We need a cross member that carries the battery tray in the middle of a small mobile robot. Two sit side by side, 106 mm apart, and we build two robots a year, so four pieces.

It spans two parallel 12.7 mm square tubes of 6063 aluminium, whose facing sides are 531.3 mm apart. Measure across from the middle of that gap, and up from the tubes' centre line. The tray's underside lies 2 mm above the centre line. M3 screws come down through the tray at 58 mm each side of the middle. On one of the two members, fused battery sockets are also screwed down, at 77 and 113 mm each side.

The more heavily loaded member takes about 5.5 N at rest, shared between the two tray screws, plus jolts from driving. Nothing but the screws and their nuts should hang below the tubes. Indoor use.

This is a light load on a long span, so a plain flat bar will do. I take 12 x 4 mm in 6063, the tubes' own alloy, so that it can be welded between them. It is sawn to 531.3 mm.

Each tray screw brings 2.75 N, 208 mm from the tube: 571 N mm. At a 3.4 mm hole, 8.6 mm of width is left, with a section modulus of 23 mm³, so the stress is 25 MPa even if the ends are taken as free. A threefold jolt stays near 75 MPa.

The bar lies flat and centred on the tubes, which puts its top at the 2 mm asked for. All six holes go into both bars, so there is one piece to make and no wrong place for it. They are drilled before welding, and at 3.4 mm they leave the M3 screws some play for small errors.

The part in CadQuery (millimetres):

```python
"""Tray strip. Flat bar between the two tubes, along z.

z = 0 is the bar's end at one tube, so the middle of the gap is at z = 265.65; y points up from the tubes' centre line.
"""

import cadquery as cq

TUBE = 12.7
HALF = TUBE / 2
CLEAR = {3: 3.4, 4: 4.5, 5: 5.5}  # clearance holes
SIDE_X = 272.0
INSIDE_X = SIDE_X - HALF
TRAY_STRIP = (12.0, 4.0)
BATTERY_TRAY_SCREW_X = 58.0
SOCKET_X = 95.0
SOCKET_SCREWS = 36.0

SOCKET_SCREW_X = [side * SOCKET_X + s * SOCKET_SCREWS / 2 for side in (-1, 1) for s in (-1, 1)]
STRIP_HOLES = [-BATTERY_TRAY_SCREW_X, BATTERY_TRAY_SCREW_X, *SOCKET_SCREW_X]

strip = cq.Workplane("XY").box(*TRAY_STRIP, 2 * INSIDE_X, centered=(True, True, False))
holes = (
    cq.Workplane("XZ", origin=(0, 0, INSIDE_X))
    .pushPoints([(0, x) for x in STRIP_HOLES])
    .circle(CLEAR[3] / 2)
    .extrude(TRAY_STRIP[1], both=True)
)

result = strip.cut(holes)
```
